Please design the back of a robot's left hand. It closes the palm over the finger drive and comes off for service. Datum: the wrist's centre, fingers toward -z, back of the hand toward -y, thumb toward -x.

The palm is open at the back from z -26 to -81, where its walls end at y -6.5. The outline to carry on there lies at y -16 at z -30, -14 at z -52 and -12.5 at z -78, and is up to 77 wide. Toward the wrist a raised pad on the palm, 17 wide, starts at z -18.5. Two 2.2 tapping screws come from the palm side at (x, z) = (-16, -33) and (24, -46), out of posts that end at y -4, and reach to y -10.5.

The knuckle shaft, 6 x 76, lies at y 0, z -91, and two 2 mm rods at y 6, z -87.9 end level with it. All slide out sideways unless something stops them. A greased gear, 21.6 across, turns on that shaft between x -2.5 and 2.5, beside a fixed plate that reaches to x 4.7. Four fingers at x ±9.5 and ±28.5 swing 75 degrees; their hubs are 9 wide, and their thicker bodies start 13 from the shaft's axis. A thumb swings about (-33, 9, -52) on a ball of 9.3 radius.

Yearly need: 12.

This cover is skin, retainer and gear guard at once, so I print it in PA12 by laser sintering and paint it.

The skin is 1.6 mm thick and stands 0.5 mm off the palm. Low ridges run out between the knuckles, and a raised cuff finishes the wrist end. Two 6 mm bosses meet the palm's posts at y -4 and take the screws in 1.7 mm pilot holes, so no screw shows on the back.

At each side a 2 mm ear stands 0.3 mm beyond the knuckle shaft's end and also covers the rod's end. With the cover on, nothing can slide out; with it off, everything can, without any clips.

Over the gear a curved guard of 11.3 mm inner radius leaves 0.5 mm to the teeth and catches the grease that they push outward. It is open at its sides and so is no seal: grease the gear thinly. The front edge is scalloped to a 15 mm radius for each finger, and a 15 mm spherical relief frees the thumb.

The part in CadQuery (millimetres):

```python
"""Left hand cover."""

import math
import cadquery as cq

PILOT = {2.2: 1.7, 2.9: 2.3}
KNUCKLE_Z = -91
FINGER_PITCH = 19
SIDE_PLAY = 0.3
D_LENGTH = 76
PALM_ROOT = KNUCKLE_Z + 6
PHALANX_START = 13
FINGERS = (-1.5, -0.5, 0.5, 1.5)
THUMB_AT = (-33, 9, -52)
GRIP_MODULE = 0.6
GEAR_TEETH = 34
GEAR_WIDTH = 5
GRIP_PLATE = 2
GRIP_FACE, GEAR_ROOM, GUARD_R = GEAR_WIDTH / 2 + 0.2 + GRIP_PLATE, GRIP_MODULE * (GEAR_TEETH + 2) + 1, PHALANX_START - SIDE_PLAY
COVER_SCREWS = [(-16, -33), (24, -46)]
CUFF_Z = -19
CUFF = 3
HAND_ROWS = [(-106, 42, -28, 6, -7, 3.2, 0), (-94, 39.5, -17, 10, -2, 3.3, 0), (-78, 38, -12.5, 12, 0, 3.2, 0), (-52, 35, -14, 15, 0, 2.7, -2),
             (-30, 27, -16, 16, 0, 2.3, -1), (-14, 21, -17, 17, 0, 2, 0), (-1, 20, -19, 19, 0, 2, 0)]
TENDON, TENDON_START = 2.4, -60   # the ridges on the back of the hand


def row_at(rows, keys, s):
    """The row at s, on curves that pass through the given rows and never overshoot them."""
    rates = [[(v - u) / (t - r) for u, v in zip(a, b)] for a, b, r, t in zip(rows, rows[1:], keys, keys[1:])]
    slopes = [rates[0], *([2 * p * q / (p + q) if p * q > 0 else 0 for p, q in zip(a, b)] for a, b in zip(rates, rates[1:])), rates[-1]]
    k = min(max(sum(key <= s for key in keys) - 1, 0), len(rows) - 2)
    h = keys[k + 1] - keys[k]
    t = (s - keys[k]) / h
    return [(1 + 2 * t) * (1 - t) ** 2 * a + t * (1 - t) ** 2 * h * p + t * t * (3 - 2 * t) * b + t * t * (t - 1) * h * q
            for a, b, p, q in zip(rows[k], rows[k + 1], slopes[k], slopes[k + 1])]


def on_row(row, turn):
    """The point of a section at that turn from the front, in radians toward +x."""
    z, half, front, back, mid, n, x = row
    s, c = math.sin(turn), math.cos(turn)
    r = (abs(s) ** n + abs(c) ** n) ** (-1 / n)
    deep = (back - front) / 2 + (mid - (front + back) / 2) * r * c
    return cq.Vector(x + half * r * s, mid - deep * r * c, z)


def net(rows, count, around=24, crowd=0):
    """Rings of points at even steps up a skin; crowd draws them together at the front."""
    keys = [0]
    for a, b in zip(rows, rows[1:]):
        keys.append(keys[-1] + math.hypot(b[0] - a[0], max(abs(b[i] - a[i]) for i in (1, 2, 3))))
    turns = [(t := 2 * math.pi * (k + 0.5) / around - math.pi) - crowd * math.sin(t) for k in range(around)]
    return [[on_row(row, t) for t in turns] for row in (row_at(rows, keys, keys[-1] * i / (count - 1)) for i in range(count))]


def inset(rings, depth):
    """The net moved inward by depth; its end rings stay flat."""
    out, last = [], len(rings) - 1
    for i, ring in enumerate(rings):
        moved = []
        for k, p in enumerate(ring):
            normal = (ring[(k + 1) % len(ring)] - ring[k - 1]).cross(rings[min(i + 1, last)][k] - rings[max(i - 1, 0)][k]).normalized()
            level = cq.Vector(normal.x, normal.y, 0)
            moved.append(p - normal * depth if 0 < i < last else p - level * (depth / level.dot(level)))
        out.append(moved)
    return out


def tendons(p):
    """How far the ridges between the knuckles stand out of the back of the hand at that point."""
    grown, across = min(max((TENDON_START - p.z) / 35, 0), 1), min(abs(p.x) / FINGER_PITCH, 1.5)
    return 0 if p.y > 0 else TENDON * (math.sin(grown * math.pi / 2) * math.cos(across * math.pi)) ** 2


SKIN_NET = [[p - cq.Vector(0, tendons(p), 0) for p in ring] for ring in net(HAND_ROWS, 10, 44, 0.35)]


def skin(depth):
    """The solid within a surface that lies depth under the skin."""
    return cq.Solid.makeLoft([
        cq.Wire.assembleEdges([cq.Edge.makeSpline(ring, periodic=True, parameters=list(range(len(ring) + 1)))])
        for ring in inset(SKIN_NET, depth)
    ])


def layer(outer, inner):
    """The wall between two depths under the skin."""
    (foot, side, top), (inner_foot, inner_side, inner_top) = (
        sorted(skin(d).Faces(), key=lambda f: f.Center().z) for d in (outer, inner)
    )
    shell = cq.Shell.makeShell([
        side,
        inner_side,
        cq.Face.makeFromWires(foot.outerWire(), [inner_foot.outerWire()]),
        cq.Face.makeFromWires(top.outerWire(), [inner_top.outerWire()]),
    ])
    return cq.Workplane(obj=cq.Solid.makeSolid(shell))


def box(x0, x1, y0, y1, z0, z1):
    return cq.Workplane("XY", origin=(x0, y0, z0)).box(x1 - x0, y1 - y0, z1 - z0, centered=False)


def roller(d, width):
    """A cylinder along x, about x = 0."""
    return cq.Workplane("YZ").circle(d / 2).extrude(width / 2, both=True)


# bosses and ribs are trimmed where they run into the skin's wall
trim = skin(-1.4)
screws = cq.Workplane("XZ", origin=(0, -4, 0)).pushPoints(COVER_SCREWS)
bosses = screws.circle(3).extrude(30).intersect(trim)
pilots = screws.circle(PILOT[2.2] / 2).extrude(7)

ear = cq.Workplane("XY").box(2, 17, 10).edges("|X").fillet(3)   # it keeps the knuckle shaft and the anchor rods in

guard = (
    roller(2 * GUARD_R, 20)
    .union(box(-1, 1, -40, 0, -8, 3))
    .cut(roller(GEAR_ROOM, 20))
    .intersect(box(-GEAR_WIDTH / 2, GRIP_FACE - SIDE_PLAY, -40, -SIDE_PLAY, -20, PALM_ROOT - 0.5 - KNUCKLE_Z))
    .translate((0, 0, KNUCKLE_Z))
    .intersect(trim)
)

cuff = layer(-3, -1.2).intersect(box(-60, 60, -60, 0, CUFF_Z - CUFF, CUFF_Z + 1))

cover = (
    layer(-2.1, -0.5)
    .union(cuff)
    .intersect(box(-60, 60, -60, -4, -120, CUFF_Z))
    .union(bosses)
)
for s in (-1, 1):
    cover = cover.union(ear.translate((s * (D_LENGTH / 2 + SIDE_PLAY + 1), 0.5, KNUCKLE_Z)))

cover = cover.cut(cq.Workplane("XY", origin=THUMB_AT).sphere(15)).cut(pilots)
for k in FINGERS:
    cover = cover.cut(cq.Workplane("XZ", origin=(k * FINGER_PITCH, 0, -118)).circle(15).extrude(40))

result = cover.union(guard)
```
